In a plasma power source the fan's air must go through the heat sink's fins instead of around them. Design the duct. Datum: middle of the sink's mounting face on a partition; x forward, y up, d is the depth away from the partition.

- Sink: x −68 to 68. Base 142 mm high, d 0 to 14; fins behind it 120.5 mm high, tips at d 82. The outer fins have M4 threads, 4 mm deep, at x ±45, d 48, above and below.
- Fan: 120 mm square, centred on y 0, its front face at x −100, d −38 to 82.
- A water trap's bowl, 26 mm across, hangs down to y 28 at x −84, d 50, with a 6 mm drain hose below it. Both arrive from the rear, after the duct is fitted.
- The case's side is at d 90.
- The partition reaches back to x −95.

Dusty air, 19 l/s. 500 a year.

The outer fins already form two walls, so the duct only has to close the tips and bridge the gap to the fan. A three-sided channel does both: 121.5 mm inside and 164 mm long. It starts 4 mm ahead of the fan and ends flush with the sink.

The fins are 120.5 mm wide. A channel of just that width would have no play on them: a slightly wide extrusion or a narrow bend would keep it from going on. So each wall stands 0.5 mm off the fins, and the screws then draw the thin walls against them.

Its back lies 1 mm off the fin tips and 6 mm inside the case. Behind the sink the walls reach to within half a millimetre of the partition. Along the sink they stop at d 14.5, because the base there is taller than the channel.

The trap slides in from the rear, so both walls have slots open at that end: 28 mm wide above for the bowl, 10 mm below for the hose.

The load is only air, so 1 mm galvanised sheet is enough and needs no paint. It is laser-cut, bent twice and held by four M4 screws in 4.5 mm holes.

The part in CadQuery (millimetres):

```python
"""Air duct. Closes the fins' tips and reaches back to the fan; the trap's bowl and its drain slide into the two slots.

The origin is the brief's datum, with x forward and y up; z runs against the depth, so z = -d.
"""

import cadquery as cq

CLEAR = {2: 2.4, 3: 3.4, 4: 4.5, 5: 5.5, 6: 6.6, 8: 9, 12: 13}  # clearance holes
CUTTER_L = 354
FACE_SINK = 6
INLET_AT = (-50, 240)
INLET_L = 26
TRAP_L = 36
TRAP_AT = (-INLET_AT[0], CUTTER_L - FACE_SINK - INLET_L - TRAP_L / 2)
PARTITION_Y = 220
SINK_L, SINK_W, SINK_BASE, FIN_H, FIN_T, FIN_PITCH, FIN_GAPS, OUTER_FIN_T = 136, 142, 14, 68, 1.5, 6, 19, 4
FINS_W, SINK_H = FIN_GAPS * FIN_PITCH - FIN_T + 2 * OUTER_FIN_T, SINK_BASE + FIN_H
DUCT_T, DUCT_END, DUCT_SCREWS, DUCT_SCREW_Z = 1, -96, (-45, 45), -48
DUCT_PLAY = 0.5  # between the fins and each wall, until the screws draw it in


def trough(w, z0, r):
    """A bar as long as the duct, from z0 up to the duct's top, with its two lower edges rounded."""
    return (
        cq.Workplane("XY", origin=(DUCT_END, 0, z0))
        .box(SINK_L / 2 - DUCT_END, w, -0.5 - z0, centered=(False, True, False))
        .edges("|X and <Z")
        .fillet(r)
    )


half, deep = FINS_W / 2 + DUCT_PLAY + DUCT_T, -SINK_H - 2 * DUCT_T
duct = trough(2 * half, deep, 2 * DUCT_T).cut(trough(2 * (half - DUCT_T), deep + DUCT_T, DUCT_T))

sink_base = cq.Workplane("XY", origin=(-SINK_L / 2 - 0.5, 0, -SINK_BASE - 0.5)).box(
    1.5 * SINK_L + 0.5, 2 * SINK_W, SINK_BASE + 0.5, centered=(False, True, False)
)
duct = duct.cut(sink_base)

screws = (
    cq.Workplane("XZ", origin=(0, 0, DUCT_SCREW_Z))
    .pushPoints([(x, 0) for x in DUCT_SCREWS])
    .circle(CLEAR[4] / 2)
    .extrude(half + DUCT_T, both=True)
)
duct = duct.cut(screws)

for s, wide in ((1, 28), (-1, 10)):
    reach = PARTITION_Y - TRAP_AT[1] - DUCT_END + wide / 2
    slot = (
        cq.Workplane("XZ", origin=(DUCT_END, 0, -TRAP_AT[0]))
        .rect(2 * reach, wide)
        .extrude(-s * (half + DUCT_T))
        .edges("|Y")
        .fillet(wide / 2 - 1)
    )
    duct = duct.cut(slot)

result = duct
```
